A wheeled indoor robot carries two Wi-Fi antennas on top of its base. This part holds one of them up and covers it. We need 200 a year.

- Datum: the centre of a 10 mm cable hole in the base's flat top.
- Two M3 threads lie in a metal deck under the 3 mm plastic top, 24.5 mm either side of the datum, one toward the robot's middle and one toward its flank.
- Toward the flank the deck ends 26 mm from the datum, and the flat of the top 26.7 mm, where its edge rounds off.
- The antenna is a round puck, 26 mm across and 14 high, with its lead leaving downward to the cable hole.
- The puck's underside must stand at least 15 mm above the top, away from the metal deck.
- Radio must pass upward and to all sides.
- It gets knocks from hands and boxes, and must come off with a hex key.

Metal would shield the antenna, so the post is plastic. At 200 a year a mould doesn't pay, and PA12 printed in nylon powder is tough enough for knocks.

The body is a cone, 41 mm across at the foot, 33 at the head and 38 high. A 26.2 mm bore runs up from below and ends under a 6 mm roof. The puck is glued against that roof, so its underside stands 38 − 6 − 14 = 18 mm above the base. The lead drops straight down the open bore to the cable hole. The cone leaves 7.4 mm of wall at the foot, where a knock bends it most.

Two ears, 3 mm thick and 10 wide, reach out to the threads. The screws stand 4 mm outside the cone's foot, so a button head 5.7 mm across clears it by more than 1 mm.

The outer thread is too near the deck's edge. Its centre stands 26 − 24.5 = 1.5 mm from it, which is the radius of an M3 thread, so no metal is left on that side; the ear above it, which ends 29 mm from the datum, overhangs the flat by 2.3 mm. So the designer of top and deck is asked to move the cable hole and both threads, with the screws' holes in the top, 3 mm together toward the robot's middle before either is drilled. That leaves 4.5 − 1.5 = 3 mm of metal beside the thread and sets the whole ear on the flat, with 0.7 mm to spare. The post is drawn from the cable hole, so it fits the moved holes as it is.

The model, in CadQuery:

```python
"""Antenna post."""

import cadquery as cq

CLEARANCE = {2: 2.4, 2.5: 2.9, 3: 3.4, 4: 4.5, 5: 5.5, 6: 6.6, 8: 9}
ANTENNA_POST = (41, 33, 38)
ANTENNA_SCREW = 24.5
ANTENNA_FLANGE = 3

foot, head, high = ANTENNA_POST

flange = (
    cq.Workplane("XY")
    .slot2D(2 * ANTENNA_SCREW + 9, 10)
    .extrude(ANTENNA_FLANGE)
    .faces(">Z")
    .workplane()
    .pushPoints([(side * ANTENNA_SCREW, 0) for side in (1, -1)])
    .hole(CLEARANCE[3])
)

post = (
    cq.Workplane("XZ")
    .polyline([(0, 0), (foot / 2, 0), (head / 2, high), (0, high)])
    .close()
    .revolve(360, (0, 0, 0), (0, 1, 0))
    .faces(">Z")
    .edges()
    .fillet(3)
)

bore = cq.Workplane("XY").circle(26.2 / 2).extrude(high - 6)

result = flange.union(post).cut(bore)
```
